- Two battery packs in a worn robot's backpack stand on this piece, with a small reserve pack between them.
- Datum: rear face of the back plate at mid-width; x to the rear, height from the tray's underside.
- Fixing: two M5 screws come through the back plate at 16.9 mm height, 47 mm either side of the middle. Nobody can reach a loose nut.
- Packs: 72 mm deep, 62 mm wide, 0.98 kg each, centred 89 mm either side of the middle. Straps hold them to the back plate.
- To come out, a pack is lifted 28 mm and drawn to the rear.
- Reserve pack: 30 mm deep, 60 mm wide, 17 mm high, 60 g, tied down by a 25 mm strap that runs front to rear.
- Shocks: allow five times the weight.
- Four a year.

A pack that is lifted and drawn back wants a channel with a tall front and a low rear. The front wall is 32 mm high, enough for the M5 screws and their clinch nuts. The rear lip is 16 mm high, so a pack raised by 28 mm clears it by about 14 mm.

Between the walls there are 72.5 mm for a 72 mm pack. The length of 240 mm ends flush with the outer sides of both packs.

Five times 2.02 kg is 99 N, acting about 38 mm from the back plate: 3.8 N m. Over 240 mm of 1.9 mm sheet that is 26 MPa at the front bend, far below the yield of 5052, which also bends well at 2 mm inner radius.

Two windows, 50 by 42 mm, lighten the floor under the packs. The reserve pack's strap passes through two slots, 5 by 27 mm and 31.5 mm apart. The blank is cut flat and bent twice.

The part in build123d (millimetres):

```python
"""Battery tray. x to the rear from the back plate, y up from its underside."""

from math import cos, radians, sin
from build123d import *

THIN = 1.9
THIN_R = 2  # inner bend radius
CLINCH_HOLE = {3: 4.2, 4: 5.4, 5: 6.4}
STRAP_SLOT = (40, 5)
LUMBAR_Z = 135
LUMBAR_SCREWS = 47
BATTERY = (72, 62, 135)
BATTERY_Y = 89
BATTERY_Z = 120
RESERVE_SPAN = 31.5
TRAY_W, TRAY_WALL, TRAY_LIP, TRAY_DEPTH, TRAY_WINDOW = 240, 32, 16, BATTERY[0] + 2 * THIN + 0.5, (50, 42)
BATTERY_STRAP_W = 25


def polar(radius, angle):
    return Vector(radius * cos(radians(angle)), radius * sin(radians(angle)))


def walk(start, heading, steps, thickness):
    """Points and headings along the middle of a strip. A step is a length, or a bend (inner radius, angle to the left)."""
    poses = [(Vector(start), heading)]
    for step in steps:
        point, way = poses[-1]
        if isinstance(step, tuple):
            radius, hand = step[0] + thickness / 2, 90 if step[1] > 0 else -90
            poses.append((point + polar(radius, way + hand) + polar(radius, way + step[1] - hand), way + step[1]))
        else:
            poses.append((point + polar(step, way), way))
    return poses


def strip_section(start, heading, steps, thickness):
    """The edge view of a bent strip."""
    poses = walk(start, heading, steps, thickness)
    faces = [[point + polar(thickness / 2, way + hand) for point, way in poses] for hand in (90, -90)]
    with BuildSketch() as section:
        with BuildLine():
            for points in faces:
                for k, step in enumerate(steps):
                    if isinstance(step, tuple):
                        TangentArc(points[k], points[k + 1], tangent=polar(1, poses[k][1]))
                    else:
                        Line(points[k], points[k + 1])
            Line(faces[0][0], faces[1][0])
            Line(faces[0][-1], faces[1][-1])
        make_face()
    return section.sketch


def channel_section(width, left, right, thickness, radius):
    """A channel that lies on y = 0 and opens upward; outside sizes."""
    corner = radius + thickness
    return strip_section(((thickness - width) / 2, left), -90, [left - corner, (radius, 90), width - 2 * corner, (radius, 90), right - corner], thickness)


with BuildPart() as tray:
    extrude(Pos(TRAY_DEPTH / 2, 0) * channel_section(TRAY_DEPTH, TRAY_WALL, TRAY_LIP, THIN, THIN_R), TRAY_W / 2, both=True)
    with Locations(*[Plane.YZ * Pos(LUMBAR_Z - BATTERY_Z + THIN, hand * LUMBAR_SCREWS) for hand in (-1, 1)]):
        Hole(CLINCH_HOLE[5] / 2, THIN)
    with BuildSketch(Plane.XZ):
        with Locations((TRAY_DEPTH / 2, 0)):
            with GridLocations(0, 2 * BATTERY_Y, 1, 2):
                RectangleRounded(*TRAY_WINDOW, 10)
            with GridLocations(RESERVE_SPAN, 0, 2, 1):
                RectangleRounded(STRAP_SLOT[1], BATTERY_STRAP_W + 2, 1)
    extrude(amount=-THIN, mode=Mode.SUBTRACT)

result = tray.part
```
